We need the moving table of a belt slide, 1,000 a year. The datum is the middle of the guide block's top face, with y along the travel.

- **Guide block:** 34 mm wide, four M4 threads 6 mm deep on a 26 mm square, located from its -x side. The rail's top is at z = -11.5 and the beam's at -24. The beam reaches x = ±22.5.
- **Tool plates, on top:** M5 square nuts in two lines at x ±16, which must slide the full length. Two M6 at y ±20. A 15 mm boss, 4 mm high, in the centre.
- **Belt driver:** x 24 to 40. Its tongue, 33.94 mm long in y, rises to z = -8.5 and hangs on an M6 x 55 screw along y at x 32.5, z -15.5. On both sides of the tongue the driver's top is at z = -24.5. A set screw in the tongue's top, at x = 32.5, must be reachable.
- **Switch flag:** two M3, 20 mm apart, on the -x side.

It carries 10 kg. The belt pulls with 100 N, 420 N at peak. Dry, light dust.

Table, skirts, leg and T-slots all run along the travel, so the carriage is sawn from an extruded 6063-T6 profile, 64 mm long. The seat, its shoulder and the notch are milled, then it is anodised.

The table is 11 mm thick. Low button heads sit in counterbores 8.5 mm deep. Their tops are level with the floor of the T-slots, so the square nuts slide over them. That leaves 2.5 mm of metal under the heads. The counterbores also cut away the inner lip of each T-slot for 8 mm at y = ±13, and a nut tightened there holds by one lip only. Tool plates must have their M5 holes less than 5 mm or more than 21 mm from the middle in y.

The recess for the boss is 4.5 mm deep. At 4 mm, just the boss's height, the boss could touch bottom and hold the tool plate off the table.

A milled shoulder 3 mm high locates the guide block's -x side. The opposite skirt stands 0.5 mm off.

The leg comes down outside the beam, and a 34 mm notch leaves two ears, each 15 mm thick, for the driver's tongue. The belt's pull reaches the table through them. The M6 screw passes one ear freely and threads into the other. An 8.5 mm hole through the sloping top gives a key access to the set screw. The -x skirt takes the flag's threads.

CAD program (CadQuery, mm):

```python
"""Carriage."""

import cadquery as cq

LEAD_IN = 0.3  # at the mouth of holes and bores
CLEAR = {2.5: 2.7, 3: 3.4, 4: 4.5, 5: 5.5, 6: 6.2}  # clearance holes by metric thread size; the M6 screw is also a pivot
DIE_R = 0.5  # least radius of an extruded corner
GUIDE_W = 34
GUIDE_HOLES = 26
SINK_D = 8  # for an M4 head
CARRIAGE_L, TABLE_W, TABLE_T = 64, 49, 11
SKIRT_X, SKIRT_Z = 17.5, -13
DATUM_H = 3  # the milled shoulder that the guide block's far side is pushed against
FLAG_HOLES = [(y, -8) for y in (-10, 10)]  # M3, through the far skirt, for the flag that trips the switches
LEG_X, LEG_TOP, EAR_Z = (24, 40), -3.5, -22.5
TEE_X, TEE_W, TEE_LIP, TEE_ROOM, TEE_DEPTH = 16, 5.5, 2, 8.6, 6.3  # for M5 nuts, DIN 557
CENTRING_D, CENTRING_DEPTH, TOOL_HOLES = 15, 4.5, 40  # the recess is 0.5 deeper than the tool plate's boss is high
TABLE_SINK = TEE_DEPTH + 2.2  # the button heads lie flush with the T-slots' floor, and nuts slide over them
NOTCH_W, NOTCH_Z, FORK_LEAD = 34, -6.5, 0.8  # the ears and the driver's tongue are chamfered by the last
PIVOT_X, PIVOT_Z, PIVOT_SINK_D, PIVOT_SINK = 32.5, -15.5, 11, 6.5
SPY_X, SPY_D = 33.5, 8.5  # reaches the pivot's lock screw


def clear_hole(at, d, depth):
    """A plain hole with its lead-in, at the open locations."""
    return at.cskHole(d, d + 2 * LEAD_IN, 90, depth)


edge, datum = TABLE_W / 2, -GUIDE_W / 2
end, ear = CARRIAGE_L / 2, NOTCH_W / 2

carriage = (
    cq.Workplane("XZ")
    .polyline([
        (-edge, SKIRT_Z), (-edge, TABLE_T), (edge, TABLE_T), (LEG_X[1], LEG_TOP), (LEG_X[1], EAR_Z), (LEG_X[0], EAR_Z), (LEG_X[0], SKIRT_Z),
        (SKIRT_X, SKIRT_Z), (SKIRT_X, 0), (datum, 0), (datum, -DATUM_H), (-SKIRT_X, GUIDE_W / 2 - SKIRT_X - DATUM_H),
        (-SKIRT_X, SKIRT_Z),
    ])
    .close()
    .extrude(end, both=True)
)

# T-slots
for x in (-TEE_X, TEE_X):
    lip = cq.Workplane("XZ").center(x, TABLE_T - TEE_LIP / 2).rect(TEE_W, TEE_LIP).extrude(end, both=True)
    room = (
        cq.Workplane("XZ")
        .center(x, TABLE_T - (TEE_LIP + TEE_DEPTH) / 2)
        .rect(TEE_ROOM, TEE_DEPTH - TEE_LIP)
        .extrude(end, both=True)
    )
    carriage = carriage.cut(lip).cut(room)

carriage = (
    carriage.edges("|Y")
    .filter(lambda e: abs(e.Center().x) > SKIRT_X + 0.01 or not SKIRT_Z + 0.01 < e.Center().z < 0.01)
    .fillet(DIE_R)
)

# leaves two ears for the driver's tongue
notch = (
    cq.Workplane("YZ")
    .polyline([
        (-ear - FORK_LEAD, EAR_Z), (ear + FORK_LEAD, EAR_Z), (ear, EAR_Z + FORK_LEAD),
        (ear, NOTCH_Z), (-ear, NOTCH_Z), (-ear, EAR_Z + FORK_LEAD),
    ])
    .close()
    .extrude(LEG_X[1])
)
carriage = carriage.cut(notch)

far_skirt = carriage.copyWorkplane(cq.Workplane("ZY", origin=(-TABLE_W / 2, 0, 0)))
carriage = clear_hole(far_skirt.pushPoints([(z, y) for y, z in FLAG_HOLES]), 3, TABLE_W / 2 - SKIRT_X)

carriage = (
    carriage.copyWorkplane(cq.Workplane("XY", origin=(0, 0, TABLE_T)))
    .pushPoints([(0, 0)])
    .hole(CENTRING_D, CENTRING_DEPTH)
    .edges(cq.selectors.NearestToPointSelector((0, 0, TABLE_T)))
    .chamfer(LEAD_IN)
    .rarray(GUIDE_HOLES, GUIDE_HOLES, 2, 2)
    .cboreHole(CLEAR[4], SINK_D, TABLE_SINK, TABLE_T)
    .pushPoints([(SPY_X, 0)])
    .hole(SPY_D)
)
carriage = clear_hole(carriage.pushPoints([(0, -TOOL_HOLES / 2), (0, TOOL_HOLES / 2)]), 6, TABLE_T)

near_ear = carriage.copyWorkplane(cq.Workplane("XZ", origin=(PIVOT_X, -end, PIVOT_Z)))
carriage = clear_hole(near_ear.pushPoints([(0, 0)]), PIVOT_SINK_D, PIVOT_SINK)
carriage = carriage.pushPoints([(0, 0)]).hole(CLEAR[6], end)

far_ear = carriage.copyWorkplane(cq.Workplane("ZX", origin=(PIVOT_X, end, PIVOT_Z)))
carriage = clear_hole(far_ear.pushPoints([(0, 0)]), 6, end)

result = carriage
```
